- Fitting between a drone's leg and its skid; two per aircraft, 200 a year.
- Datum: the skid's axis (y), at its middle. The leg's axis is z, square to the skid.
- Both are carbon tubes, 14 mm outside with a 1 mm wall. The skid runs through unbroken. The leg ends 8 mm above the skid's axis.
- Neither tube may be drilled or glued, so that either can be replaced in the field.
- A hard landing puts 70 N on the skid, upward. The leg leans 22° sideways.
- Foam pads cover the skid from 80 mm out.
- It meets grass, dust and stones. Every gram counts.

Since glue and holes are ruled out, the fitting has to grip. One slit can serve both tubes: it runs from the top of the leg's socket down into the skid's bore, 1 mm wide, in the plane of the two axes. Two M3 screws across it, 12.5 mm either side of the leg and 13 mm above the skid, pull leg and skid tight together.

The skid is held over 38 mm and the leg over 25 mm. The walls are 2.3 to 2.5 mm, thin enough to close on the tube as the screws draw up. An 11 mm thick web joins the two barrels and gives the screws flat faces to bear on, with nearly 4 mm of nylon between each hole and the leg.

Sintered PA12 is tough and light, and makes the crossing bores and web in one piece. I print it with the socket up.

The model, in OpenSCAD:

```openscad
// Tee. Slit from the top down to the skid; two screws across the slit pinch leg and skid.

$fn = 96;

PRINTED_HOLE = 3.5;          // clearance hole for a size 3 screw in printed pieces
LEAD_IN = 0.4;
MOUTH = 0.6;
LEG_D = 14;
LEG_WALL = 1;
LEG_FROM = 8;
TEE_D = 19;
TEE_H = 33;
TEE_L = 38;
TEE_GAP = 1;
TEE_WEB = 5.5;
TEE_SCREW_Y = 12.5;
TEE_SCREW_Z = 13;
WEB_R = 5;
eps = 0.01;

module socket() {
    r = TEE_D / 2 - 0.2;
    cylinder(r = r, h = TEE_H - MOUTH);
    translate([0, 0, TEE_H - MOUTH])
        cylinder(r1 = r, r2 = r - MOUTH, h = MOUTH);
}

// 45 degree shoulders, rounded where they meet the upright ends
module web_profile() {
    hull() {
        polygon([[-17, 0], [17, 0], [6, 27], [-6, 27]]);
        for (side = [-1, 1])
            translate([side * (17 - WEB_R), 16 - WEB_R * tan(22.5)])
                circle(r = WEB_R);
    }
}

module tee() {
    difference() {
        union() {
            rotate([90, 0, 0])
                cylinder(d = TEE_D, h = TEE_L, center = true);
            socket();
            rotate([90, 0, 90])
                linear_extrude(height = 2 * TEE_WEB, center = true)
                    web_profile();
        }

        // skid bore
        rotate([90, 0, 0])
            cylinder(d = LEG_D, h = TEE_L + 2 * eps, center = true);

        // leg socket, with a narrower opening into the skid bore
        translate([0, 0, LEG_FROM])
            cylinder(d = LEG_D, h = TEE_H);
        cylinder(r = LEG_D / 2 - LEG_WALL, h = TEE_H);
        translate([0, 0, TEE_H - LEAD_IN])
            cylinder(r1 = LEG_D / 2, r2 = LEG_D / 2 + LEAD_IN + eps, h = LEAD_IN + eps);

        // pinch screws
        for (y = [-TEE_SCREW_Y, TEE_SCREW_Y])
            translate([0, y, TEE_SCREW_Z])
                rotate([0, 90, 0])
                    cylinder(d = PRINTED_HOLE, h = TEE_D, center = true);

        // slit
        translate([-TEE_GAP / 2, -TEE_L / 2 - eps, 0])
            cube([TEE_GAP, TEE_L + 2 * eps, TEE_H + eps]);
    }
}

tee();
```
